Two equal wheels, turning opposite ways, grip a foam dart and throw it. Design that wheel, 200,000 a year.

Datum: the dart's axis is z 0; the motor stands above, mm.
- Dart: 11 across, 1 g, soft tip 10.5 across. The foam should be squeezed by about 2 mm in all.
- Motor axes: upright, 17 either side of the dart's axis.
- Shaft: 2 mm, knurled, from the motor down to z −2.8. The motor's cage ends at z 4.7, the motor's own boss, 6.1 across, at z 4.6.
- Speed: 13,000 rpm at 3.7 V, about 14,760 on a full cell.
- A dart follows every half second. It may hit with at most 2,500 J/m² at the tip.

The shaft's far end can be backed while the wheel goes on. Children play with this indoors, and nobody will ever balance or service it.

The axes are 34 mm apart, so a 2 mm squeeze leaves a 9 mm gap and fixes the wheel at 25 mm. On a full cell its rim runs at 19.3 m/s. A dart then carries at most 0.19 J, or 2,150 J/m² over the whole tip. A real tip touches with less area, so this needs a test.

The wheel is moulded in acetal, gated near its centre so that it fills evenly and runs true. It is 8 mm high, centred on the dart, and stays 0.7 mm below the cage and 0.6 mm below the motor's boss.

A thin web joins hub and rim. The mass lies in the rim, about 1.4 g at 11.6 mm radius. At 13,000 rpm this stores ½ × 0.0014 × 15.8² = 0.17 J in each wheel, 0.35 J in the pair. The rims then run at 17 m/s. At their surface both together act like 2 × 1.4 × (11.6 / 12.5)² = 2.4 g. The 1 g dart slips until it is as fast as they are, and by then it has slowed them to about 17 × 2.4 / 3.4 = 12 m/s. It carries off ½ × 0.001 × 12² = 0.07 J and the slip wastes another 0.10 J, so each shot takes about half of what the pair holds. The motors have half a second to bring the wheels back.

The hub runs the full height and grips the knurled shaft over more than 6 mm in a 1.96 mm bore. A chamfer leads the shaft in. No screw or key upsets the balance.

The model, in CadQuery:

```python
"""Flywheel."""

import cadquery as cq

LEAD_IN = 0.4  # chamfer at the bore's upper end
SHAFT_PRESS = 1.96
FLYWHEEL_D = 25
FLYWHEEL_WIDE = 8

r, w = FLYWHEEL_D / 2, FLYWHEEL_WIDE / 2
wheel = (
    cq.Workplane("XZ")
    .polyline(
        [
            (SHAFT_PRESS / 2, -w),
            (r - 0.4, -w),
            (r, -w + 0.4),
            (r - 0.07, w),
            (r - 1.7, w),
            (r - 1.85, -w + 1.6),
            (2.8, -w + 1.6),
            (2.7, w),
            (SHAFT_PRESS / 2 + LEAD_IN, w),
            (SHAFT_PRESS / 2, w - LEAD_IN),
        ]
    )
    .close()
    .revolve(360, (0, 0, 0), (0, 1, 0))
)

result = wheel
```
